Design the upper plate of a drone's hub, which closes it 30 mm above a lower plate. Datum: hub centre, front is -y.

- Eight arm forks at 22.5° + 45° steps: M3 screws at radii 141 and 154, 12 either side. The forks' seats end 159 from the centre.
- M3 posts: radius 154 at 0, 45, 90, 135, 180, 225, 315°, and (±22, -154).
- M4 bolts for legs (±116 and ±144, ±12) and load hangers (±83.5 and ±95.5, ±104.5).
- Hood brackets: M3 at 103.8 from the centre on four sides, 12 either side. Deck standoffs: M3 at (±62, ±62).
- An octagonal circuit board, 124 across flats, lies below. Its fuses must be reachable through a hatch, which is screwed down at radius 79 on both axes.
- Cables come up at every arm.
- Loads: each fork pushes inward with 340 N; a leg bolt pulls with 1.2 kN in landing. Twenty a year.

Service access shapes this plate. An octagonal opening, 128 mm across flats, uncovers the whole circuit board, and the hatch laps over its rim.

Cutting out the middle is safe because the eight forks push inward evenly and the rest works as a ring. Its narrowest section, through a cable window and a slot by the leg bolts, still has 65 mm of width: about 440 N on 98 mm², or 4.5 MPa.

The leg bolts are harsher. Their heads pull on the sheet locally with up to 1.2 kN, so it is 7075, 1.5 mm thick.

Cable windows of 18 × 26 mm lie at 82 mm radius, in line with each arm, and leave a 9 mm rib to the opening. Four 4 mm slots lie beside the leg bolts. The outline has sixteen sides, 320 mm across flats, and ends 1 mm beyond the forks' seats.

The laser cuts everything in one go; a router then chamfers outline and openings by 0.3 mm.

The part in build123d (millimetres):

```python
"""Top plate."""

from functools import cache
from math import atan2, cos, degrees, hypot, radians, sin
from build123d import *

PLATE, HUB_PLATE = 2, 1.5  # the walls round the hub; its upper and lower plate
M3_CLEAR = 3.2
M4_CLEAR = 4.3
HUB_APOTHEM = 160
EDGE_BREAK = 0.3  # on both faces of the hub plates
POST = 8
POST_R = HUB_APOTHEM - PLATE - POST / 2
WALL_ANGLES = (0, 45, 90, 135, 180, 225, 315)
PANEL_SCREW_X = 22
VENT_X, VENT_Y, VENT_W = (114, 128), 22, 4
TOP_WINDOW_R = 82
WINDOW = (18, 26)
WINDOW_CORNER = 5
HATCH_OPENING = 64
HATCH_SCREW_R = 79
ARM_ANGLES = [22.5 + 45 * k for k in range(8)]
FOLD_R = 171
FORK_SCREWS = [(x, y) for x in (-30, -17) for y in (-12, 12)]
SPACER_D = 8
LEG_BOLTS = [(x, y) for x in (116, 144) for y in (-12, 12)]
HANGER_Y = 107
HANGER_T = 8
HANGER_WEB = 3
HANGER_FACE = HANGER_Y + HANGER_WEB / 2
HANGER_HOLES_X = (83.5, 95.5)
HANGER_BOLT_Y = HANGER_FACE - HANGER_T / 2
HOOD_WALL = 1.2
HOOD_ROWS = [(0, 108, 111), (52, 108, 111), (79, 101, 104), (102, 87, 91), (120, 66, 77), (131, 39, 51), (134, 14, 26)]  # height, main facets, corner facets
HOOD_BAR = (57, 6, 10)
HOOD_BAR_SCREW_X = 12
HOOD_BAR_R = HOOD_ROWS[0][1] - HOOD_WALL - HOOD_BAR[1] / 2
DECK_XY = 62
CUT = Mode.SUBTRACT
SIDES = (-1, 1)


def turned(point, angle):
    a = radians(angle)
    return point[0] * cos(a) - point[1] * sin(a), point[0] * sin(a) + point[1] * cos(a)


def square(x, y=None):
    return [(i * x, j * (y or x)) for i in SIDES for j in SIDES]


def holes(d, points):
    with Locations(*points):
        Circle(d / 2, mode=CUT)


def outline(*corners, mode=Mode.ADD):
    """A polygon in a sketch; a corner (x, y, r) is rounded."""
    with BuildSketch() as shape:
        Polygon(*[c[:2] for c in corners], align=None)
        for x, y, r in (c for c in corners if len(c) == 3):
            fillet(shape.vertices().sort_by_distance((x, y, 0))[0], r)
    face = shape.sketch.face()
    add(face if face.normal_at().Z > 0 else -face, mode=mode)


def facets(apothem, count, turn=0, mode=Mode.ADD):
    RegularPolygon(apothem, count, major_radius=False, rotation=180 / count + turn, mode=mode)


def bar(start, end, width, mode=Mode.ADD):
    """A round-ended strip between two points of a sketch."""
    with Locations(((start[0] + end[0]) / 2, (start[1] + end[1]) / 2)):
        SlotCenterToCenter(hypot(end[0] - start[0], end[1] - start[1]), width, rotation=degrees(atan2(end[1] - start[1], end[0] - start[0])), mode=mode)


FORK_HOLES = [turned((FOLD_R + x, y), a) for a in ARM_ANGLES for x, y in FORK_SCREWS]
POSTS = [(*turned((POST_R, 0), a), a) for a in WALL_ANGLES] + [(s * PANEL_SCREW_X, -POST_R, 270) for s in SIDES]
POST_HOLES = [p[:2] for p in POSTS]
LEG_HOLES = [(s * x, y) for s in SIDES for x, y in LEG_BOLTS]
HANGER_HOLES = [p for x in HANGER_HOLES_X for p in square(x, HANGER_BOLT_Y)]
HATCH_SCREWS = [turned((HATCH_SCREW_R, 0), 90 * k) for k in range(4)]
HOOD_BAR_HOLES = [turned((s * HOOD_BAR_SCREW_X, -HOOD_BAR_R), 90 * k) for k in range(4) for s in SIDES]


def hub_outline(window_r):
    facets(HUB_APOTHEM, 16)
    with PolarLocations(window_r, len(ARM_ANGLES), ARM_ANGLES[0]):
        RectangleRounded(*WINDOW, WINDOW_CORNER, mode=CUT)
    holes(M3_CLEAR, FORK_HOLES + POST_HOLES + HATCH_SCREWS)


def open_wires(face):
    """The outline and the openings of a hub plate, which hands and cables meet; its screw and spacer holes are covered."""
    return [wire for wire in face.wires() if wire.bounding_box().size.X > SPACER_D]


def break_edges(part):
    chamfer([edge for face in part.faces().filter_by(Plane.XY) for wire in open_wires(face) for edge in wire.edges()], EDGE_BREAK)


@cache
def make_top_plate():
    with BuildPart() as part:
        with BuildSketch():
            hub_outline(TOP_WINDOW_R)
            holes(M3_CLEAR, HOOD_BAR_HOLES + square(DECK_XY))
            holes(M4_CLEAR, LEG_HOLES + HANGER_HOLES)
            for start, end in zip(*(square(x, VENT_Y) for x in VENT_X)):
                bar(start, end, VENT_W, CUT)
            outline(*[(*turned((HATCH_OPENING / cos(radians(ARM_ANGLES[0])), 0), 45 * k), WINDOW_CORNER) for k in range(8)], mode=CUT)
        extrude(amount=HUB_PLATE)
        break_edges(part)
    return part.part


result = make_top_plate()
```
